In a small electric gripper two racks slide in open grooves on the underside of a guide block. Design the part that closes the grooves, keeps the racks in and ends their travel.

Origin: centre of the block's underside, which is 60 mm in x and 90 mm in y. The racks are 11 mm wide and 54 mm long, and move along y. From each a lug hangs down, flush with the rack's outer side and outer end, 7 mm in x and 8 mm in y, centred at x = ±13.9. The lug at x = +13.9 moves from y = 10–18 to 35–43, the other the opposite way. The fingers begin 3.5 mm below the block. M3 screws pass up at x = ±26, y = ±20.

A rack can hit its stop with 125 N. Gripping tips each rack with 2.6 N m, and together they carry 3.8 kg. 20 a year.

Only 3.5 mm is free above the fingers, so this is a flat plate: 3 mm 6061, laser-cut, tumbled so that the racks meet no burr, and hard-anodised black. Paint won't do: the racks slide on the upper face and would rub it off into the grooves.

Two slots let the lugs through. Each is 33 mm long, lug plus 25 mm of travel, so its ends are the stops and no separate ones are needed. At 7.6 mm wide it leaves 0.3 mm on each side of the lug.

The plate is 94 mm long, 2 mm more than the block at each end. That leaves 4 mm beyond the slot. Struck with 125 N, this bridge sees 125 × 7.6 / 4 = 238 N mm over 8 mm³, or 30 MPa.

Beside its slot each rack still rests on a 3.7 mm ledge, and beyond the slot on its full width. This carries the load and the roughly 50 N from tipping. Four 3.4 mm holes take the screws.

The part in CadQuery (millimetres):

```python
"""Jaw cover. The ends of its two slots stop the jaws."""

import cadquery as cq

GUIDE = (60, 90, 24)
COVER_T = 3
CASE_SCREWS = (52, 40)
MODULE = 0.8
TEETH = 18
RACK = 11
LUG = (7, 8, 20)
JAW_TRAVEL = 25
PITCH_R = MODULE * TEETH / 2
FINGER_T = 8
PAD_T = 2
CLEAR = {2: 2.4, 2.5: 2.9, 3: 3.4, 4: 4.5, 5: 5.5, 6: 6.6, 8: 9, 10: 11, 12: 13}
SIDES = (-1, 1)

RACK_BACK = PITCH_R + RACK - MODULE
LUG_X, LUG_Y = RACK_BACK - LUG[0] / 2, PAD_T + FINGER_T

cover = (
    cq.Workplane("XY", origin=(0, 0, -COVER_T))
    .rect(GUIDE[0], GUIDE[1] + 4)
    .extrude(COVER_T)
    .edges("|Z")
    .chamfer(3)
    .faces(">Z")
    .workplane(origin=(0, 0, 0))
    .pushPoints([(a * LUG_X, a * (LUG_Y + (LUG[1] + JAW_TRAVEL) / 2)) for a in SIDES])
    .rect(LUG[0] + 0.6, LUG[1] + JAW_TRAVEL)
    .cutBlind(-COVER_T)
    .faces(">Z")
    .workplane(origin=(0, 0, 0))
    .rarray(*CASE_SCREWS, 2, 2)
    .hole(CLEAR[3])
)

result = cover
```
